A 45 kg battery hangs in a cradle inside a boat's hull. Two side plates carry the tray; this part closes one end of the cradle and stops it racking when the boat rolls.

Requirements, with z up from the tray's underside and y from its middle:
- The tray's end lip is 232 mm wide and its top edge is at z 60.
- The side plates' inner faces are at y ±116, and their shoulders at z 538.
- The hull's deck is at z 542.
- The battery is 224 mm wide, with its top at z 394 and its handles up to z 424. It is lifted out upwards.
- A 40 mm lashing strap runs up the middle of the battery's end and must pass through this part's plane.
- Side load: 1 g on the battery, shared by two ends, so 220 N each.
- Damp, salty air.
- 160 a year.

The part works as a portal frame: stiff in its own plane, open in the middle for the strap. Flat 3 mm 5052 sheet, cut by laser, does this without a fold, resists salt air and welds to the tray lip and side plates.

It is an upside-down U, 232 mm wide, standing on the lip at z 60 and ending at z 538, which leaves 4 mm under the deck. The legs are 56 mm wide with 120 mm between them, ample for the 40 mm strap and its hooking-up. The bridge is 110 mm deep and starts at z 428, above the battery's handles.

Of the 220 N, each leg takes 110 N over 368 mm. Held at both ends it bends by 20 N m, which gives 13 MPa in a 3 × 56 mm section. The inner corners, where that moment peaks, have 40 mm radii.

CAD program (FreeCAD, mm):

```python
"""Battery end. Braces the side plates against rolling; the strap passes between its legs. Drawn flat: x is the brief's y, and y its z."""

import FreeCAD as App
import Part
from FreeCAD import Vector

DECK = 912
HULL_WALL = 10
TRAY_Z = 360
TRAY_T = 3
TRAY_SIZE = (520, 232)
TRAY_LIP = 60
CRADLE_TOP = DECK - HULL_WALL - 4 - TRAY_Z


def plate(points, thickness):
    """A flat piece through corners (x, y, radius)."""
    corners = [Vector(x, y, 0) for x, y, radius in points]
    part = Part.Face(Part.makePolygon(corners + corners[:1])).extrude(Vector(0, 0, thickness))
    for x, y, radius in points:
        middle = Vector(x, y, thickness / 2)
        part = part.makeFillet(radius, [e for e in part.Edges if e.CenterOfMass.distanceToPoint(middle) < 0.01])
    return part


half = TRAY_SIZE[1] / 2
side = [(half, CRADLE_TOP, 2), (half, TRAY_LIP, 2), (60, TRAY_LIP, 2), (60, CRADLE_TOP - 110, 40)]

result = plate(side + [(-y, z, r) for y, z, r in side[::-1]], TRAY_T)
Part.show(result)
```
